- Keeps a silicone septum in the foot of a disposable test card when the card is pulled off four needles.
- Datum: the middle of the needle row.
- Needles: 1.2 mm across, 9 mm apart, at ±4.5 and ±13.5 mm. The card may sit 0.2 mm off in its guide.
- Septum: four plugs in 3 mm seats, joined by a web 1.6 mm wide; all flush with the roof of a notch in the card.
- Notch: 35.2 mm long, 1.2 mm deep, open at both faces of the card. The foot is 4.6 mm thick at its edge.
- The card is black polycarbonate and stands on its lower edge.
- Pull: up to 20 N for all four needles.
- About 37,500 a year, 150 of them with new instruments.

As the card rises, the needles drag the septum down, and this strip strips it off them. It is polycarbonate like the card, so both bond well, and it is punched from 1 mm sheet: a flat outline with four holes needs no mould of its own. A laser would char polycarbonate and leave soot on the faces to be bonded and beside the needles.

The holes are 2.2 mm. A 1.2 mm needle then has 0.5 mm all round, more than the card's 0.2 mm of play, while a ring 0.4 mm wide still supports each plug.

The strip is 35 mm long and 4.4 mm wide, inside the foot's 4.6 mm, so it can't rub in the guide. It lies 0.2 mm above the card's lower edge and doesn't carry the card. Outside seats and web about 95 mm² remain for adhesive: 20 N / 95 mm² = 0.2 MPa.

CAD program (build123d, mm):

```python
"""Septum retainer. Bonded under the septum, which it strips off the needles as the card is lifted"""

from build123d import *

PORTS = [-19 + 9 * k for k in range(4)]
SEPTUM_Y = sum(PORTS) / 4
RETAINER_W, RETAINER_L, RETAINER_T, RETAINER_HOLE = 4.4, 35, 1, 2.2


def rounds(places, d, mode=Mode.SUBTRACT):
    """Circles at the given places, in the sketch being drawn."""
    with Locations(*places):
        Circle(d / 2, mode=mode)


SEPTUM_PORTS = [(0, y - SEPTUM_Y) for y in PORTS]

with BuildPart() as retainer:
    with BuildSketch():
        RectangleRounded(RETAINER_W, RETAINER_L, 0.5)
        rounds(SEPTUM_PORTS, RETAINER_HOLE)
    extrude(amount=RETAINER_T)

result = retainer.part
```
